A wafer sorter's loading station tells the cassette's size by two small lever switches, which look up through windows in the station plate. Something has to hold both under the plate. The datum is the plate's underside, midway between the windows.
- The windows are 30 x 8, side by side, with centres 28 apart.
- Each switch is 20 long, 6.4 thick and 10 high, and must stand in the middle of its window's width, with its top 1 above the datum. Two M2 screws pass through its thickness, 9.5 apart and 7.5 below its top.
- The plate is 6 thick, with two M3 threads 20 apart on the line midway between the windows. Nothing may stand out on top.
- A full cassette weighs 20 N; at worst all of it lands on one lever.
- There is 110 free below the plate. Cleanroom.
- 120 a year.

One block between the two switches sets both at once. Its width follows from the windows: 28 between centres less one switch's thickness of 6.4 gives 21.6. Each switch then has 0.8 mm clearance on both sides of its window.

The switches screw to the block's two long faces. The M2 threads lie 6.5 below the plate, which brings the switches' tops 1 mm into the windows. They are 7 deep from each side, enough for the 5.6 mm that an M2 x 12 has left behind the switch. If a cassette's 20 N lands on one lever, its bump, 10 mm off the screws' middle, loads the nearer one with 31 N, about 15 MPa in shear.

Two M3 x 16 screws hold the block from below. With 14 mm of height and heads sunk by 3, they reach 5 mm into the 6 mm plate and don't come out on top.

It is milled from 6061 plate. Aluminium takes these small threads well, and 120 a year would not pay for a mould.

The model, in OpenSCAD:

```openscad
// Switch block.

$fn = 96;

eps = 0.01;

// M2 threads
M2 = 2;
M2_PITCH = 0.4;

// M3 screws
M3_CLEAR = 3.4;
M3_COUNTERBORE = 6;

SWITCH_BLOCK = [28, 21.6, 14];
SWITCH_BLOCK_SCREWS = [[-10, 0], [10, 0]];
SWITCH_SCREWS = [[-4.75, -7.5], [4.75, -7.5]];  // (x, z)
SWITCH_RISE = 1;  // into the window: a cassette presses the lever by 2.8
SWITCH_BOLTS = [for (p = SWITCH_SCREWS) [p[0], p[1] + SWITCH_RISE]];

length = SWITCH_BLOCK[0];
width = SWITCH_BLOCK[1];
height = SWITCH_BLOCK[2];

seat_depth = 3;
thread_depth = 7;

// Blind thread from z = 0 up to depth, drilled two pitches deeper.
module tapped(m, pitch, depth) {
    translate([0, 0, -eps])
        cylinder(d = m, h = depth + eps);
    translate([0, 0, -eps])
        cylinder(d = m - pitch, h = depth + 2 * pitch + eps);
}

// Through hole from z = 0 up to back, with its head's seat at depth seat.
module counterbored(head, clear, seat, back) {
    translate([0, 0, -eps])
        cylinder(d = head, h = seat + eps);
    translate([0, 0, -eps])
        cylinder(d = clear, h = back + 2 * eps);
}

difference() {
    translate([-length / 2, -width / 2, -height])
        cube(SWITCH_BLOCK);

    for (p = SWITCH_BLOCK_SCREWS)
        translate([p[0], p[1], -height])
            counterbored(M3_COUNTERBORE, M3_CLEAR, seat_depth, height);

    for (side = [-1, 1], p = SWITCH_BOLTS)
        translate([p[0], side * width / 2, p[1]])
            rotate([side * 90, 0, 0])
                tapped(M2, M2_PITCH, thread_depth);
}
```
